To let a robot's turret turn half a circle each way before it is stopped, a dog under the turret pushes a sliding piece along a straight channel in the iron base. From the channel's floor and middle, the channel is 60 mm wide, 58 mm deep and 440 mm long, its 12.7 mm cover has a slot 43 mm wide, and the dog's underside passes 74 mm up; a crush tube 45 mm across and 95 mm long, with an M10 × 18 stud, is carried at each end and must leave 60 mm of free travel either way. In a crash the dog pushes with 100 kN; grease and dust are present, and 400 are needed a year.

The travel sets the length: 440 − 2 × 95 − 2 × 60 = 130 mm. The body is 59 mm wide and 57.5 mm high, so it slides with 1 mm of play sideways and 0.5 mm under the cover.

A peg, 40 × 50 mm, rises through the slot to 104.5 mm above the floor and overlaps the dog by 30.5 mm. Its long side lies along the push. 100 kN acting 32 mm above the root gives 100,000 × 32 / (40 × 50² / 6) = 190 MPa. That is why the part is C45, milled in one piece with its peg.

The push comes 60 mm above the crush tubes and tries to tip the slider. The 130 mm length keeps the lift on the cover to about 47 kN.

Each end has an M10 thread 21 mm deep, at half height, for the tube's stud.

The model, in CadQuery:

```python
"""Stop slider."""

import math
import cadquery as cq

PITCH = 1.5
TAP_ROOM, DRILL_POINT = 3, 118  # pitches drilled past a blind thread; degrees
BUFFER_M, BUFFER_STUD = 10, 18
SLIDER = (59, 130, 57.5)
SLIDER_PEG = (40, 50, 47)

# a blind thread runs on as its core hole
depth = BUFFER_STUD + 3
core = (BUFFER_M - PITCH) / 2
deep = depth + TAP_ROOM * PITCH
tip = core / math.tan(math.radians(DRILL_POINT / 2))

buffer_thread = (
    cq.Workplane("YZ", origin=(0, -SLIDER[1] / 2, SLIDER[2] / 2))
    .polyline([
        (0, 0),
        (deep + tip, 0),
        (deep, core),
        (depth, core),
        (depth, BUFFER_M / 2),
        (0, BUFFER_M / 2),
    ])
    .close()
    .revolve(360, (0, 0, 0), (1, 0, 0))
)

slider = cq.Workplane("XY").rect(*SLIDER[:2]).extrude(SLIDER[2]).edges("|Z").fillet(2)
peg = (
    cq.Workplane("XY")
    .rect(*SLIDER_PEG[:2])
    .extrude(SLIDER[2] + SLIDER_PEG[2])
    .edges("|Z")
    .fillet(3)
)

result = slider.union(peg).cut(buffer_thread).cut(buffer_thread.mirror("XZ"))
```
